Behind each arm of a six-armed drone, a bracket inside the plastic body backs the wall and carries a top plate that ties the arms together. Measured from the outer face at the rim, the wall is 3 mm thick and leans 1°, and its inner corners are 55.6 mm apart at the rim and 54.3 mm at the floor. Four M3 screws come through it from outside, at ±21.5 mm and at 13 and 42 mm below the rim; leads pass through a 22 mm port 24 mm down. The top plate's underside is level with the rim, and it is held by M3 screws 19 mm inboard at ±17 mm, with a canopy screw between them. The floor is 49.5 mm below the rim. The arm puts 12 N m on the wall, and 9,000 brackets are needed a year.

The screws need a metal thread and the top plate needs a shelf, so one bent angle does both. It is 3 mm 5052-H32, which gives an M3 thread six pitches and bends at an inner radius of one thickness.

The 12 N m reaches the screws as a pull of about 12 / 0.029 / 2 = 207 N on each of one row. At 52 mm wide and almost the full depth of the wall, the bracket spreads that over the plastic.

The upright leg follows the wall's 1° lean, so it lies flat when the screws draw up. The shelf reaches 26 mm in from the wall's outer face, 7 mm past its screws. The cable hole is 24 mm, so the leads rest on the body's plastic and not on a metal edge.

At 9,000 a year a compound die pierces and blanks the sheet. It is then bent, and the seven screw holes are drilled and tapped in a jig.

CAD program (CadQuery, mm):

```python
"""Root bracket. Backs an arm face and carries the top plate; its origin is on the rim."""

import math
import cadquery as cq

BODY_H = 52
BODY_WALL = 3
BODY_FLOOR = 2.5
DRAFT = 1
FACE_R = 154
CABLE_PORT_D, CABLE_PORT_Z = 22, -24
GASKET_SET = 2
CANOPY_SCREW_R = 135
PLATE_T = 2
PLATE_SCREW_Y = 17
BRACKET_T, BRACKET_W, BRACKET_REACH, BRACKET_FOOT = 3, 52, 128, 4
BRACKET_PORT_D = CABLE_PORT_D + 2  # the body's plastic keeps the leads off its edge
ROOT_SCREW_Y, ROOT_SCREW_Z = 21.5, (-13, -42)  # down from the rim


def tan(degrees):
    return math.tan(math.radians(degrees))


ROOT_SCREWS = [(y, z) for z in ROOT_SCREW_Z for y in (-ROOT_SCREW_Y, ROOT_SCREW_Y)]

BRACKET_TOP = GASKET_SET - PLATE_T
BRACKET_LOW = BODY_FLOOR + BRACKET_FOOT / 2 - BODY_H
BRACKET_LINE = [(-BODY_WALL + z * tan(DRAFT), z) for z in (BRACKET_LOW, BRACKET_TOP)] + [(BRACKET_REACH - FACE_R, BRACKET_TOP)]

foot, knee, tip = BRACKET_LINE
sin_draft, cos_draft = math.sin(math.radians(DRAFT)), math.cos(math.radians(DRAFT))
inner_z = BRACKET_TOP - BRACKET_T
inner_knee = (-BODY_WALL + inner_z * tan(DRAFT) - BRACKET_T / cos_draft, inner_z)
inner_foot = (foot[0] - BRACKET_T * cos_draft, foot[1] + BRACKET_T * sin_draft)

# bent sheet; the inner radius is one thickness
bracket = (
    cq.Workplane("XZ", origin=(0, BRACKET_W / 2, 0))
    .polyline([foot, knee, tip, (tip[0], inner_z), inner_knee, inner_foot])
    .close()
    .extrude(BRACKET_W)
    .edges(cq.selectors.NearestToPointSelector((knee[0], 0, knee[1])))
    .fillet(2 * BRACKET_T)
    .edges(cq.selectors.NearestToPointSelector((inner_knee[0], 0, inner_knee[1])))
    .fillet(BRACKET_T)
)

# cable port and root screws, square to the drafted face
face = cq.Plane(origin=(0, 0, 0), xDir=(0, 1, 0), normal=(cos_draft, 0, -sin_draft))
root_holes = (
    cq.Workplane(face)
    .pushPoints([(0, CABLE_PORT_Z)])
    .circle(BRACKET_PORT_D / 2)
    .pushPoints(ROOT_SCREWS)
    .circle(1.5)  # M3
    .extrude(-BODY_WALL - BRACKET_T - 1)
)

plate_holes = (
    cq.Workplane("XY", origin=(0, 0, BRACKET_TOP + BRACKET_T / 2))
    .pushPoints([(CANOPY_SCREW_R - FACE_R, y) for y in (-PLATE_SCREW_Y, 0, PLATE_SCREW_Y)])
    .circle(1.5)  # M3
    .extrude(-2 * BRACKET_T)
)

result = bracket.cut(root_holes).cut(plate_holes)
```
